A 90 kg truck battery is slid sideways into its compartment by hand. We need a guide on each of the two facing steel walls, 312 mm apart.

- Datum: middle of the wall, x along it toward the entry side, y out from its face.
- The battery body is 640 mm long and 250 mm wide, and ends up centred between the walls and on x = 0.
- Guide it with 1 to 2 mm of play a side, and catch it when it arrives up to 10 mm off line.
- Stop it at x = -320 against a hand push of 300 N, so that its screw holes line up.
- Keep clear of 30 mm washers centred at x = ±342, y = 76.
- Upright cables pass along the wall: a row 30 mm wide at x = 0 and a single one at x = 191, reaching 18 mm out.
- The compartment is 850 mm long.
- One design for both walls; 400 a year.

The battery has to find its own way in and halt over its screw holes, so guide and stop are one flat piece. It is laser-cut from 10 mm S235 and welded to the wall by its back edge. A flat plate can be turned over for the opposite wall, so one blank serves both.

With the battery centred, 31 mm remains on each side. The guiding edge stands 29.5 mm out, which leaves 1.5 mm of play. Over the last 60 mm toward the entry it falls back by 12 mm, so the mouth has 13.5 mm a side and catches a battery 10 mm off line.

At x = -320 the edge steps out to 46 mm. That puts a 15 mm overlap in front of the battery's end and still stays clear of the washers, which begin at y = 61.

Two notches, 36 mm wide and 22 mm deep, let the cables pass at x = 0 and 191.

CAD program (build123d, mm):

```python
"""Battery fence. Its back lies on y = 0. It leads the battery in from the near side, and stops it over its screw holes."""

from build123d import *

BOX_L = 312
DUCT_W = 36
POST_W = 60
LADDER_X = 266
LADDER_PLAY = 3  # with the sizes round it, this places the post that the single cable runs to
BLOCK_W = 42
POST_X = LADDER_X - LADDER_PLAY - BLOCK_W - POST_W / 2
DUCT_XS = (0, POST_X)
BATTERY = (640, 250, 400)
FENCE_HALF, FENCE_T, FENCE_PLAY, FENCE_LEAD, FENCE_STOP, FENCE_NOTCH = 390, 10, 1.5, (60, 12), 46, 22  # guides and end stop of the battery

wide, end = (BOX_L - BATTERY[1]) / 2 - FENCE_PLAY, -BATTERY[0] / 2
with BuildPart() as fence:
    with BuildSketch():
        Polygon((-FENCE_HALF, 0), (FENCE_HALF, 0), (FENCE_HALF, wide - FENCE_LEAD[1]), (FENCE_HALF - FENCE_LEAD[0], wide), (end, wide), (end, FENCE_STOP), (-FENCE_HALF, FENCE_STOP), align=None)
        with Locations(*[(x, 0) for x in DUCT_XS]):  # the cables to the rear pass here
            RectangleRounded(DUCT_W, 2 * FENCE_NOTCH, 5, mode=Mode.SUBTRACT)
    extrude(amount=FENCE_T / 2, both=True)

result = fence.part
```
